A car door's skin rests on padded seats. One seat stands lower than the place where its foot can be fixed, and this part joins the two.
- Datum: the middle of the foot's front face, an upright steel plate 90 mm wide and 60 mm high. M8 screw heads, 13 mm across, sit 34 mm to either side and 17 mm up and down.
- The seat's back plate is steel, 84 × 72 mm. The middle of its back is 95.4 mm out and 60.9 mm below the datum, with no sideways shift. It is tilted so that its front looks 4.4° downward.
- Both plates are joined to the part for good.
- Load: 300 N square to the seat. The seat may give no more than 0.05 mm.
- Four a year, painted, indoors.

The straight line between the two middles is 113 mm long and leans 32.5° from square to the foot. A single leaning tube follows it, with no elbow to weld. I saw it from S235 tube, 40 × 30 mm with a 2 mm wall, its ends slanted to lie flat on the two plates: 32.5° at the foot and 28.2° at the seat.

The 40 mm side lies across. It leaves 7.5 mm to the screw heads on either side.

Stiffness decides more than strength. Of the 300 N, 142 N acts across the tube. With a second moment of 35,000 mm⁴ the end gives 0.009 mm. The stress is about 8 MPa.

Welding closes both ends, so a 4 mm vent in one wall lets the hot air out.

The part in CadQuery (millimetres):

```python
"""Seat riser. Its origin is halfway between the middles of the two plates, not on the foot; Z runs along the tube from foot to seat, X lies across, and Y points up and outward."""

from math import atan, degrees
import cadquery as cq

RIGHT = (1, 0, 0)
FRONT = (0, -1, 0)
VENT = 4
LIGHT = 40
PAD = 12
FOOT = 10
STAND = PAD + FOOT
SHIM = 5
RISER, RISER_HEIGHT = (40, 30, 2), 90
KEY_ROOM = 7  # a head that is turned on its riser stands off by this, to free the foot's screws
SEAT_HEAD = (84, 72, 8)
SEAT = 28
SKIN = LIGHT + STAND + RISER_HEIGHT + SEAT_HEAD[2] + SHIM + SEAT  # from the frame to the crown of the door's skin
SEATS = {  # the pad's middle and turn, the middle of the seat's face, and the seat's turn
    "upper left seat": ((-350, 1302), 0, (-350, 1238), 0),
    "upper right seat": ((303, 1286), 90, (363 + KEY_ROOM, 1286), 0),
    "lower left seat": ((-288, 925), 0, (-288, 865), 180),
    "middle seat": ((28, 912), 0, (28, 812), 0),
    "lower right seat": ((335, 968), 0, (335, 908), 0),
}
CROWN_Z = 1100
CROWN_RADIUS = 1800


def skin(z):
    """From the frame to the door's skin at that height."""
    return round(SKIN + (z - CROWN_Z) ** 2 / (2 * CROWN_RADIUS), 1)


def frame(origin, x, z):
    return cq.Location(cq.Plane(origin, x, z))


def front(x, z, y=0, turn=0):
    return frame((x, y, z), RIGHT, FRONT) * cq.Location((0, 0, 0), (0, 0, 1), turn)


def tube(width, depth, wall, length):
    """Round-cornered stock along Z about its middle, with a vent for welding."""
    bore = cq.Workplane().box(width - 2 * wall, depth - 2 * wall, length).edges("|Z").fillet(wall)
    vent = cq.Workplane("XZ", origin=(0, depth / 2, 0)).circle(VENT / 2).extrude(wall)
    return cq.Workplane().box(width, depth, length).edges("|Z").fillet(2 * wall).cut(bore).cut(vent)


def on_skin(x, z, depth):
    """A plane that lies that far before the door's skin, and is parallel to it there."""
    tilt = cq.Location((0, 0, 0), (1, 0, 0), degrees(atan((z - CROWN_Z) / CROWN_RADIUS)))
    return front(x, z, -skin(z)) * tilt * cq.Location((0, 0, -depth))


def seat_places(name):
    """Pad, riser and head; the seat's face is tangent to the door's skin."""
    pad_at, pad_turn, (x, z), turn = SEATS[name]
    pad = front(*pad_at, -LIGHT, pad_turn)
    head = on_skin(x, z, SEAT + SHIM + SEAT_HEAD[2])
    foot = cq.Vector(*(pad * cq.Location((0, 0, STAND))).toTuple()[0])
    top = cq.Vector(*(head * cq.Location((-KEY_ROOM * bool(pad_turn), 0, 0))).toTuple()[0])
    along, across = (top - foot).normalized(), cq.Plane(pad).xDir
    at = frame((foot + top) * 0.5, across - along * across.dot(along), along)
    return pad, at, head * cq.Location((0, 0, 0), (0, 0, 1), turn)


name = "upper left seat"

pad, at, head = seat_places(name)
foot_plane = cq.Plane(at.inverse * pad * cq.Location((0, 0, STAND)))
head_plane = cq.Plane(at.inverse * head)
stock = 3 * RISER_HEIGHT

result = (
    tube(*RISER, stock)
    .cut(cq.Workplane(foot_plane).rect(stock, stock).extrude(-stock))
    .cut(cq.Workplane(head_plane).rect(stock, stock).extrude(stock))
)
```
